Behind the electrics of a benchtop dispenser, which draw up to 60 W at 5 to 35 °C, a panel closes the back and carries the mains parts. Measured from the deck it stands on (z) and the centre line (y, positive to the left seen from the front), it is screwed to M3 threads in the deck at y -48, 60 and 165, 11 mm in front of its outer face, fits a cover opening 361 mm wide at the top and 226 mm high, meets cover bosses at y ±150, z 217, and holds a 300 g power supply by threads at y -149.5 and -94.5, z 150, a snap-in C14 inlet (cut-out 27.5 x 47.5 mm, for a 2 mm edge) at -10, 155 and an M4 earth stud at -40, 115. A USB-B socket at -154, 17 and an RJ12 socket at -136, 18 must be reached through it, and plugging in the mains pushes with up to 50 N; we build 300 a year.

The inlet's wings need a 2 mm edge, so the panel is 2 mm sheet, laser-cut and folded once. Aluminium 5052-H32 takes a bend with an inside radius of one thickness. It is left without anodising, which would insulate the earth stud.

The panel is 360 mm wide and 224 mm high, with a 17 mm foot that is screwed to the deck. Held by the foot alone, it would bend about 50 x 155³ / (3 x 70,000 x 240) = 3.7 mm when a plug is pushed in, so two holes near the top edge fix it to the cover as well.

The openings for the USB and RJ12 plugs start 10 mm above the deck, 6 mm clear of the bend, so folding does not distort them. Two rows of eleven slots, 40 x 3 mm, stand one above the other: cool air enters through the lower row and warm air leaves through the upper.

The part in build123d (millimetres):

```python
"""Rear panel.

The places below are the dispenser's: x to the back, y to the left seen from the front, the deck at z = 15.
The finished piece is turned round: the deck at z = 0, its outer face on x = 0, x to the front and y to the right.
"""

from build123d import *

UP = (0, 0, 1)
BACK = (1, 0, 0)
FRONT = (-1, 0, 0)
LEFT = (0, 1, 0)
CUT = Mode.SUBTRACT
CLEAR = {2.2: 2.5, 2.5: 2.9, 3: 3.4, 4: 4.5}
deck = 15
sheet_t = 2
rear_x, rear_half, rear_top = 300, 180, 239
rear_feet = [(rear_x - 11, y, deck + sheet_t) for y in (-48, 60, 165)]
rear_screws = [(rear_x, y, 232) for y in (-150, 150)]
board_t = 1.6
board_at = (259, -116, deck + 10)
usb_y = -38
stacker_y = -20
supply_at = (rear_x - sheet_t, -122, 165)
supply_holes = [(-27.5, 0, 0), (27.5, 0, 0)]
inlet_at = (rear_x, -10, 170)
inlet_cut = (27.5, 47.5)
earth_at = (rear_x, -40, 130)


def at(point, out=UP, across=None):
    """The place at a point whose z axis points out."""
    return Plane(origin=point, x_dir=across, z_dir=out).location


def on(place, points, rise=0):
    """The places at points of another place, raised along its z axis."""
    return [place * Pos(x, y, z + rise) for x, y, z in points]


def facing(out, points):
    return [at(p, out) for p in points]


REAR = at((rear_x, 0, deck), UP, FRONT)
SUPPLY = at(supply_at, FRONT, LEFT)


def holes(places, d, deep, home=Location()):
    """Holes that go in against each place's z axis; home is where the piece stands among those places."""
    add([Solid.make_cylinder(d / 2, deep, Plane(home.inverse() * p).offset(-deep)) for p in places], mode=CUT)


def corners(sketch, *points):
    return [sketch.vertices().sort_by_distance((*p, 0))[0] for p in points]


def angle(t, half, leg, height):
    """Sheet bent once, inside radius t: the web stands on x = 0 and the leg lies along +x."""
    with BuildPart() as piece:
        with BuildSketch(Plane.XZ) as side:
            Polygon((0, 0), (leg, 0), (leg, t), (t, t), (t, height), (0, height), align=None)
            fillet(corners(side, (t, t)), t)
            fillet(corners(side, (0, 0)), 2 * t)
        extrude(amount=half, both=True)
        fillet(piece.edges().filter_by(Axis.X).group_by(Axis.Z)[-1] + piece.edges().filter_by(Axis.Z).group_by(Axis.X)[-1], 3)
    return piece.part


sheet = angle(sheet_t, rear_half, 17, rear_top - deck)
with BuildPart() as rear:
    add(sheet)
    holes(facing(UP, rear_feet) + facing(BACK, rear_screws) + on(SUPPLY, supply_holes), CLEAR[3], sheet_t, REAR)
    holes([at(earth_at, BACK)], 4, sheet_t, REAR)
    with BuildSketch(Plane(REAR.inverse() * Plane.YZ.offset(rear_x).location)):
        with Locations(inlet_at[1:]):
            Rectangle(*inlet_cut)
        with Locations((board_at[1] + usb_y, board_at[2] + board_t + 5.5)):
            RectangleRounded(15, 14, 1)  # USB type B
        with Locations((board_at[1] + stacker_y, board_at[2] + board_t + 6.8)):
            RectangleRounded(15, 15.5, 1)  # RJ12
        with Locations((110, 55), (110, 185)), GridLocations(9, 0, 11, 1):
            SlotOverall(40, 3, 90)
    extrude(amount=-sheet_t, mode=CUT)

result = rear.part
```
